We need a cross frame for the front hull of a sea-landing glider. It stiffens the skin and carries trim ballast. Datum: hull centreline, z up from the belly's lowest point.

- The skin's inner face here is about 565 mm wide, from z 53 to z 472. An elastic adhesive bead of at least 3 mm joins frame and skin.
- On each side a strip of glass laminate backs the skin's seam and runs between skin and frame. It is 50 mm wide, centred at z 180, and stands 1.65 mm off the skin's inner face with its glue.
- A hatch ring 326 mm wide passes over the top. Its underside lies 6 mm inside the skin's inner face.
- Ballast on the front face: 200 x 160 x 60 mm, 15 kg, centred at z 250, on two M12 studs at x ±70.
- Two angle cleats on the rear face, each with 5 mm rivets at x ±165, z 178 and 202. They can slide 3 mm each way along the hull.
- A 4 mm line passes on each side, at x ±150, z 290 to 304.
- Bilge water must run through at the bottom.

Parachute opening gives 5 g, mostly along the hull. Salt air and bilge water, -15 to 40 °C. The skin is formed ASA. Two a year.

Fifteen kilograms at 5 g pull 15 x 5 x 9.81 = 740 N on the studs, so 370 N each. The cleats slide, so the bead takes this pull to the skin, at most 210 mm outboard of them. That bends the plate with up to 78 N m; over 300 mm of its height and 12 mm of thickness this is 11 MPa. Strength does not set the thickness. The 12 mm gives the M12 studs one diameter of thread and the bead a broad edge.

At two a year I laser-cut 6061-T6 plate, tap the stud holes, drill for the rivets and anodise it against salt water. The outline follows the skin with 3 mm left for the bead, and steps further in over the seam strips and under the hatch ring.

Both steps keep at least 3 mm free. Over the seam strips an edge that only followed the skin would leave the bead 3 - 1.65 = 1.35 mm, so both side edges go in by another 2 mm from z 150 to z 210, which leaves 3.35 mm. Under the hatch ring a clearance of 0.5 mm would be too little. From 20 to -15 °C the ASA skin shrinks about 0.00007 per degree more than the plate, which over half the height is 210 x 35 x 0.00007 = 0.5 mm, so the ring would touch. That edge slopes with the skin and lies 3 mm below the ring, measured square to the edge. The step is 332 mm wide, which leaves 3 mm at each side of the ring too.

Two 50 mm windows let the lines through. A 130 x 60 mm window above the ballast and a 200 x 50 mm one below it save weight and leave the plate whole behind the studs. A half-round notch of 14 mm radius at the lowest point passes the bilge water.

The part in CadQuery (millimetres):

```python
"""Battery frame, drawn flat: x to port from the centreline, y up from the belly's lowest point (the brief's z), z forward from the rear face."""

import math
import cadquery as cq

HEIGHT = 850
WALL = 10
BOND = 0.15
BEAD = 3  # the least elastic adhesive between a frame and the skin: it takes the scatter of forming, and the skin's shrinking in the cold
SEAM_Z = 180  # upper and lower shells meet here
HULL = [  # y, half width, belly, width of the chine, lean of the side, top, width of the shoulder, crown
    (0, 134, 110, 120, 2, 368, 118, 18),
    (150, 163, 83, 140, 2, 390, 140, 22),
    (300, 200, 64, 150, 2, 422, 166, 32),
    (500, 252, 50, 158, 2, 460, 210, 46),
    (620, 286, 44, 161, 2, 479, 238, 52),
    (900, 365, 30, 165, 2, 510, 300, 60),
    (1300, 482, 10, 168, 2, 520, 380, 70),
    (1400, 511, 5, 169, 2, 518, 386, 73),
    (1500, 540, 1, 170, 2, 513, 385, 76),
    (1700, 593, 0, 169, 4, 501, 360, 84),
    (1850, 623, 6, 160, 9, 489, 300, 88),
    (2000, 652, 35, 146, 10, 473, 225, 78),
    (2150, 681, 85, 126, 10, 453, 160, 46),
    (2380, 726, 165, 96, 10, 416, 104, 0),
    (2660, 780, 262, 54, 10, 362, 62, 0),
    (2800, 807, 282, 48, 10, 335, 36, 0)]
FRAME_T = 12
FRAME_Y = 638
FRAME_WINDOWS = [(0, 390, 130, 60, 28), (0, 115, 200, 50, 24), (150, 290, 50, 50, 24)]  # x, z, width, height, corner; mirrored
BEAM_X, BEAM_Z = 190, 190
CLEAT_RIVET = 25
RIVET_PITCH = 24
RIVET_HOLE = 5.1
LIMBER_D = 28
BALLAST_Z = 250
BALLAST_STUD = 70
STUD_D = 12
RING_T = 6
RING_LAP = 18
NOSE_HATCH_W = 290
HANDS = (1, -1)  # port, starboard
RING_Z = WALL + BOND
RIVET_Z = (BEAM_Z - RIVET_PITCH / 2, BEAM_Z + RIVET_PITCH / 2)


def row(y):
    """The hull's sizes at y, on curves through the rows that never overshoot them."""
    k = min(max(sum(r[0] <= y for r in HULL) - 1, 0), len(HULL) - 2)
    rate = lambda i: [(b - a) / (HULL[i + 1][0] - HULL[i][0]) for a, b in zip(HULL[i], HULL[i + 1])]
    slope = lambda i: [2 * p * q / (p + q) if p * q > 0 else 0 for p, q in zip(rate(max(i - 1, 0)), rate(min(i, len(HULL) - 2)))]
    h = HULL[k + 1][0] - HULL[k][0]
    t = (y - HULL[k][0]) / h
    return [(1 + 2 * t) * (1 - t) ** 2 * a + t * (1 - t) ** 2 * h * p + t * t * (3 - 2 * t) * b + t * t * (t - 1) * h * q
            for a, b, p, q in zip(HULL[k], HULL[k + 1], slope(k), slope(k + 1))][1:]


def outside(y, u, side):
    """A point on the upper (1) or lower (-1) skin: u runs from 0 on the centre line to 1 where the rounding begins and 2 at the seam."""
    w, belly, chine, lean, top, shoulder, crown = row(y)
    width, rise, crown, lean = (shoulder, top - SEAM_Z - crown, crown, 2) if side > 0 else (chine, belly - SEAM_Z, 0, lean)
    stop = math.atan2(width, abs(rise) * math.tan(math.radians(lean)))
    t = stop * max(u - 1, 0)
    x = (w - width) * min(u, 1) + width * math.sin(t) / math.sin(stop)
    z = SEAM_Z + rise * (math.cos(t) - math.cos(stop)) / (1 - math.cos(stop)) + crown * (1 - (x / w) ** 2)
    return cq.Vector(x, y, z)


def normal(y, u, side):
    p = outside(y, u, side)
    return (outside(y, u + 1e-4, side) - p).cross(outside(y + 1e-3, u, side) - p).normalized() * side


def skin(y, u, side, depth=0, plate=0):
    """The point at station y that lies depth under the skin; with plate, the square edge of a plate so thick stays that deep."""
    at, point = y, outside(y, u, side)
    for _ in range(4 if depth else 0):
        way = normal(at, u, side)
        point = outside(at, u, side) - way * (depth + plate / 2 * abs(way.y))
        at = max(at + y - point.y, 0.01)
    return cq.Vector(point.x, y, point.z)


def arch(y, side, depth=0, plate=0):
    """Half a section from seam to seam as three runs of points: starboard rounding, middle, port rounding."""
    turn = [skin(y, 1 + k / 10, side, depth, plate) for k in range(11)]
    way = turn[-1] - skin(y, 1.99, side, depth, plate)
    turn[-1] = turn[-1] + way * ((SEAM_Z - turn[-1].z) / way.z)
    middle = [skin(y, k / 3, side, depth, plate) for k in range(3)] + turn[:1]
    flip = lambda points: [cq.Vector(-p.x, p.y, p.z) for p in points[::-1]]
    return flip(turn), flip(middle[1:]) + middle, turn


middle = FRAME_Y + FRAME_T / 2


def section(depth):
    """A plate that fills the whole section, depth under the skin."""
    upper, lower = arch(middle, 1, depth, FRAME_T), arch(middle, -1, depth, FRAME_T)
    for run, end in ((0, 0), (2, -1)):
        upper[run][end] = lower[run][end] = min(upper[run][end], lower[run][end], key=lambda p: abs(p.x))
    outline = cq.Workplane("XY")
    for run in upper + lower:
        outline = outline.spline([(p.x, p.z) for p in run], parameters=[float(k) for k in range(len(run))])
    return outline.wire().extrude(FRAME_T)


# the strips behind the seams pass its sides, and the nose hatch's ring passes over it
seam_notches = cq.Workplane("XY").pushPoints([(hand * 300, SEAM_Z) for hand in HANDS]).rect(100, 60).extrude(FRAME_T)
hatch_notch = cq.Workplane("XY", origin=(0, 300, 0)).box(
    NOSE_HATCH_W + 2 * RING_LAP + 2 * BEAD, HEIGHT, FRAME_T, centered=(True, False, False))

part = (
    section(WALL + BEAD)
    .cut(seam_notches)
    .union(section(WALL + BEAD + 2))  # a strip and its glue take 1.65 of the room for the bead
    .cut(hatch_notch)
    .union(section(RING_Z + RING_T + BEAD))
)

for x, z, width, height, corner in FRAME_WINDOWS:
    window = cq.Sketch().rect(width, height).vertices().fillet(corner)
    for at in sorted({x, -x}):
        part = part.cut(cq.Workplane("XY", origin=(at, z, 0)).placeSketch(window).extrude(FRAME_T))

# bilge water runs through to the drain plug
limber = cq.Workplane("XY").center(0, skin(middle, 0, -1, WALL + BEAD).z).circle(LIMBER_D / 2).extrude(FRAME_T)
studs = cq.Workplane("XY").pushPoints([(hand * BALLAST_STUD, BALLAST_Z) for hand in HANDS]).circle(STUD_D / 2).extrude(FRAME_T)
rivets = (
    cq.Workplane("XY")
    .pushPoints([(hand * (BEAM_X - CLEAT_RIVET), z) for hand in HANDS for z in RIVET_Z])
    .circle(RIVET_HOLE / 2)
    .extrude(FRAME_T)
)

result = part.cut(limber).cut(studs).cut(rivets)
```
